- Joins the spinning bell of a drone's propeller motor to its two bearings.
- Heights are from the motor base's mounting face, up positive.
- Bearings with a 12 mm bore sit at -2 to 4 and 21 to 27. They must go on and off without force passing through the balls.
- A 17 mm spacer between the inner rings and an 8 mm collar above them, with a 12.1 mm bore, complete the stack up to the bell.
- The bell lies from 35 to 42 and has a 12.00 mm bore.
- The propeller hub sits on the bell at 42, with a recess 18 mm across and 2.5 mm deep to be centred by.
- A retaining disc with an M5 x 12 screw closes the stack from below, against the lower ring.
- Lift 133 N, upward through the bell. Torque goes from bell to hub by other screws. 4,300 rpm.
- Wet with spray; 800 a year.

The lift is small and no torque passes, so what matters is fits and corrosion. Free-cutting 303 stainless, turned and then ground on its seats, is enough; the inner rings are clamped and don't turn on it, so it needs no hardening.

The lower length is 11.99 mm, a slip fit in both bearings. From 34 to 35, inside the collar and clear of it, it grows to 12.04 mm, and from 35 to 42 it presses into the bell. A head 17.96 mm across and 2 mm high sits on the bell's top: the bell pulls up against it, so lift doesn't rely on the press fit, and the same head centres the propeller hub.

The lower end stops at -1.7, 0.3 mm inside the bearing's face. The retainer therefore clamps the inner rings and never bottoms on the shaft. The M5 hole is 12 mm deep, more than its screw reaches.

The model, in build123d:

```python
"""Motor shaft. Its head carries the lift and centres the propeller hub. The torque goes from bell to hub by four screws, so neither the press fit nor the retainer's screw carries any."""

from build123d import *

LEAD_IN = 0.5
SLIP = 0.04  # play of a slip or running fit, off the shaft
BEARING_BORE = 12
BEARING_FIT = 0.01
SHAFT_SHORT = 0.3
PILOT = 2
BELL_Z = 35
BELL_HEIGHT = 7
SHAFT_HEAD, SHAFT_PRESS, SHAFT_THREAD = (18, 2), 0.04, 12
HUB_Z = BELL_Z + BELL_HEIGHT


def outline(corners, plane=Plane.XZ, ease=chamfer):
    """A closed outline. A corner with a third number is chamfered by it, or rounded with ease=fillet."""
    with BuildSketch(plane) as sketch:
        with BuildLine():
            Polyline(*[corner[:2] for corner in corners], close=True)
        make_face()
        for u, v, size in (corner for corner in corners if len(corner) == 3):
            ease(sketch.vertices().sort_by_distance((u, v, 0))[0], size)
    return sketch.sketch


def disc(d, plane, at=((0, 0),), bore=0):
    """Circles or rings on a plane."""
    with BuildSketch(plane) as sketch:
        with Locations(*at):
            Circle(d / 2)
            if bore:
                Circle(bore / 2, mode=Mode.SUBTRACT)
    return sketch.sketch


r, press, head, end = (BEARING_BORE - BEARING_FIT) / 2, (BEARING_BORE + SHAFT_PRESS) / 2, (SHAFT_HEAD[0] - SLIP) / 2, SHAFT_SHORT - PILOT
with BuildPart() as shaft:
    revolve(outline([(0, end), (r, end, LEAD_IN), (r, BELL_Z - 1), (press, BELL_Z), (press, HUB_Z), (head, HUB_Z),
                     (head, HUB_Z + SHAFT_HEAD[1], LEAD_IN), (0, HUB_Z + SHAFT_HEAD[1])]), Axis.Z)
    extrude(disc(5, Plane.XY.offset(end)), SHAFT_THREAD, mode=Mode.SUBTRACT)

result = shaft.part
```
